At one end of a toy remote's battery bay, two AAA cells that lie 10.8 mm apart in opposite directions must be joined in series. One offers its plus pole, up to 3.8 mm wide; the other is met through a coil spring, 3.3 mm inside, soldered to this part. From the plane of the cells' axes the bay's roof is at +5.4 mm, 1.3 mm thick, with a 3.1 x 0.4 mm slot over each cell against the end wall. The door is at -5.4 mm. Two ribs, 1 mm thick and at least 4.4 mm apart, flank the plus pole, hang from the roof to -2.8 mm and stand 1.2 mm off the wall; a reversed cell that rests on them must make no contact. Expect 70 mA and 3.6 N a cell. No wire is attached here. Yearly quantity: 200,000.

The ribs decide the shape. A plain plate across both cells would run into them, so the part is a U: two legs, 4.2 mm wide, go up beside the ribs, and a bar 1.8 mm high joins them underneath. The bar's top edge passes 0.5 mm below the ribs, and its lower edge stays 0.3 mm off the door.

Each leg has an embossed pip, 0.5 mm high, on its cell's axis. One meets the plus pole, the other centres the spring for soldering. Strip and pip together stand 0.8 mm off the wall, 0.4 mm short of the ribs, and that gap keeps a reversed cell dead.

Both legs end in a 3 mm tab with barbs, 3.4 mm over the points, which bite in the roof's slots. Two tabs hold the part square.

It is blanked and embossed from 0.3 mm brass, then nickel plated. As one piece it saves a wire and two solder joints.

The part in CadQuery (millimetres):

```python
"""Bridge contact. Its back lies on the bay's end wall at x = 0; the cells' axes lie at z = 10.9, and the roof is toward +z."""

import cadquery as cq

AAA_Y = 5.4
AAA_Z = 10.9
BAY_ROOF = 16.3
STRIP_T, CONTACT_W, CONTACT_FOOT, BRIDGE_H, TAB_W, TAB_TOP = 0.3, 4.2, 5.8, 1.8, 3, 18.8  # cell contacts
PIP_D, PIP_H, BARB, BARB_FOOT, BARB_L = 1.4, 0.5, 0.2, 16.8, 0.7  # a pip meets the cell's plus pole or centres a spring; barbs bite in the bay's roof


def contact_outline(pips):
    """The corners of a contact's blank, as (across, height): for each pip a leg that ends in a tab with two barbs. A bar joins two legs under the ribs."""
    half, tab = CONTACT_W / 2, TAB_W / 2
    edge = [(half, BAY_ROOF), (tab, BAY_ROOF), (tab, BARB_FOOT), (tab + BARB, BARB_FOOT), (tab, BARB_FOOT + BARB_L), (tab, TAB_TOP - 0.5), (tab - 0.5, TAB_TOP)]
    leg = [(half, CONTACT_FOOT + BRIDGE_H), *edge, *[(-y, z) for y, z in edge[::-1]], (-half, CONTACT_FOOT + BRIDGE_H)]
    legs = [(pip + y, z) for pip in sorted(pips, reverse=True) for y, z in leg]
    return [(max(pips) + half, CONTACT_FOOT), *legs[1:-1], (min(pips) - half, CONTACT_FOOT)]


pips = (-AAA_Y, AAA_Y)

blank = (
    cq.Workplane("YZ")
    .polyline(contact_outline(pips))
    .close()
    .extrude(STRIP_T)
    .edges("|X")
    .filter(lambda e: e.Center().z < AAA_Z)
    .fillet(0.5)
)

cone = cq.Solid.makeCone(PIP_D / 2 + PIP_H, PIP_D / 2, PIP_H)
cones = (
    cq.Workplane("YZ")
    .pushPoints([(y, AAA_Z) for y in pips])
    .eachpoint(lambda loc: cone.moved(loc), True)
)

result = blank.union(cones.translate((STRIP_T, 0, 0))).cut(cones)
```
